- Job: anchor the rod end of a stop rod to the side of an arm's tubular link.
- Link: round tube 88.9 x 5 mm, with a 24 mm hole bored straight through both walls, square to the tube. Permanent joint.
- Rod end: bore 12 mm, ball 16 mm wide, its centre 60 mm from the tube's middle. An M12 x 35 bolt holds it from outside.
- The rod end must swing freely beside the tube.
- Load: 3 kN along the link, in either direction, at the centre of the ball.
- Quantity: 60 a year.

A boss on one wall would pry at 5 mm of tube, so this one goes through both and is welded at each. It is a plain S355 bar, turned to 23.8 mm for the 24 mm holes and 98.5 mm long. On the far side it stands 2 mm proud, which gives the fillet a corner.

On the near side its face lies 52 mm from the tube's middle. Half of the 16 mm ball then puts the rod end's centre at 60 mm, and the boss stands 7.5 mm clear of the tube.

The load acts 15.5 mm outside the wall: 3 kN × 15.5 mm = 47 N m. Round the M12 hole the section has 1,240 mm³, so it sees 38 MPa.

The thread is 24 mm deep. The bolt uses 19 mm of it once it has passed the ball.

The part in CadQuery (millimetres):

```python
"""Limit boss. Welded in both walls of the link tube; z = 0 is the face for the rod end."""

import cadquery as cq

PITCH = 1.75  # M12
WELD_PLAY = 0.2
TUBE_D = 88.9
BOSS_D = 24
LIMIT_Y = 60
LIMIT_EYE = (12, 16, 32, 50, 12, 22)


def tap_drill(d):
    return round(d - PITCH, 1)


def tap(d, depth):
    """Blind tapped hole, drilled three pitches deeper than the thread."""
    drill_d, drill_depth = tap_drill(d), depth + 3 * PITCH
    return (
        cq.Workplane("XZ")
        .polyline([
            (0, 0),
            (d / 2, 0),
            (d / 2, -depth),
            (drill_d / 2, -depth),
            (drill_d / 2, -drill_depth),
            (0, -drill_depth - 0.3 * drill_d),
        ])
        .close()
        .revolve(360, (0, 0), (0, 1))
    )


start = LIMIT_EYE[1] / 2 - LIMIT_Y - TUBE_D / 2 - 2

boss = (
    cq.Workplane("XY", origin=(0, 0, start))
    .circle((BOSS_D - WELD_PLAY) / 2)
    .extrude(-start)
    .faces("<Z or >Z")
    .edges()
    .chamfer(1)
    .cut(tap(12, 24))
)

result = boss
```
